The sheet-steel shroud of a fan-cooled motor is open on top. Its rear part, over the fan, must be closed so that the air goes forward along the motor. Measured from the front of the closed part:
- The shroud's opening is 120 mm wide there, with slots 10.2 long at 38 and 95 that reach 68 to each side of the middle.
- The rear panel's inner face is at 123.5, with a slot 16.2 wide.
- A lifting eye's 8 mm shank passes at 35, 42 to the left of the middle as seen from the rear, and on through a bar beneath.
- A fan connector sits at 85, also 42 off on the same side, with M3 screws on a 19.8 square. Its cord needs a sealing grommet for an 11 mm hole.

Ahead of the plate the opening narrows to 108, and the motor's top lies 7.5 below the plate's underside. Air must not escape forward through that gap. Yearly need: 1,500.

Air would take the easy way out through the gap at the front edge, so that edge is folded down. The lip is 108 mm wide and 8 mm high over all, and stops about 1 mm above the motor. It also stiffens the plate's free edge.

The plate is laser-cut from 1.5 mm DC01, which folds and welds easily and needs no tool at this volume. It is 119.8 mm wide, leaving 0.1 mm on each side in the opening. Four side tabs and one rear tab drop into the slots, so the plate locates itself for welding without a jig.

The eye's hole is 10 mm, which gives its 8 mm shank 1 mm of play all round. Four 4.2 mm holes take clinch nuts for the connector, since 1.5 mm of sheet is too thin for an M3 thread.

The part in CadQuery (millimetres):

```python
"""Top plate. Closes the fan chamber; its lip keeps the air off the open top."""

import cadquery as cq

SHEET = 1.52
BEND_R = 1.5
SHROUD_END = 528
PANEL_X = SHROUD_END - SHEET
OPENING, LIP_H = 108, 8
TOP_X, TOP_W = 403, 120
TABS_X, TAB_L, TAB_W, END_TAB, TAB_PLAY = (441, 498), 10, 8, 16, 0.1
CLINCH_D = 4.2
EYE_X = 438
EYE_Y = -42
EYE_HOLE = 10
FAN_PLUG_X, FAN_PLUG_Y = 488, -42
M23_SPAN = 19.8
GROMMET_HOLE = 11


def top_plate_blank():
    """The flat part of the top plate, with its five tabs; x runs from the face of its lip."""
    length, width, start = PANEL_X - TOP_X, TOP_W - 2 * TAB_PLAY, BEND_R + SHEET + 1
    sheet = (
        cq.Workplane("XY")
        .center((start + length) / 2, 0)
        .rect(length - start, width)
        .extrude(SHEET)
    )
    side_tabs = (
        cq.Workplane("XY")
        .pushPoints([(x - TOP_X, 0) for x in TABS_X])
        .rect(TAB_L, width + 2 * TAB_W)
        .extrude(SHEET)
    )
    end_tab = cq.Workplane("XY").center(length, 0).rect(2 * SHEET, END_TAB).extrude(SHEET)
    holes = (
        cq.Workplane("XY")
        .pushPoints([(EYE_X - TOP_X, EYE_Y)])
        .circle(EYE_HOLE / 2)
        .extrude(SHEET)
        .pushPoints([(FAN_PLUG_X - TOP_X, FAN_PLUG_Y)])
        .circle(GROMMET_HOLE / 2)
        .extrude(SHEET)
        .pushPoints([(FAN_PLUG_X - TOP_X, FAN_PLUG_Y)])
        .rect(M23_SPAN, M23_SPAN, forConstruction=True)
        .vertices()
        .circle(CLINCH_D / 2)
        .extrude(SHEET)
    )
    return sheet.union(side_tabs).union(end_tab).cut(holes)


root = BEND_R + SHEET
lip = (
    cq.Workplane("XZ")
    .moveTo(root + 1, SHEET)
    .lineTo(root, SHEET)
    .tangentArcPoint((0, -BEND_R), relative=False)
    .lineTo(0, SHEET - LIP_H)
    .lineTo(SHEET, SHEET - LIP_H)
    .lineTo(SHEET, -BEND_R)
    .tangentArcPoint((root, 0), relative=False)
    .lineTo(root + 1, 0)
    .close()
    .extrude(OPENING / 2, both=True)
)

result = top_plate_blank().union(lip)
```
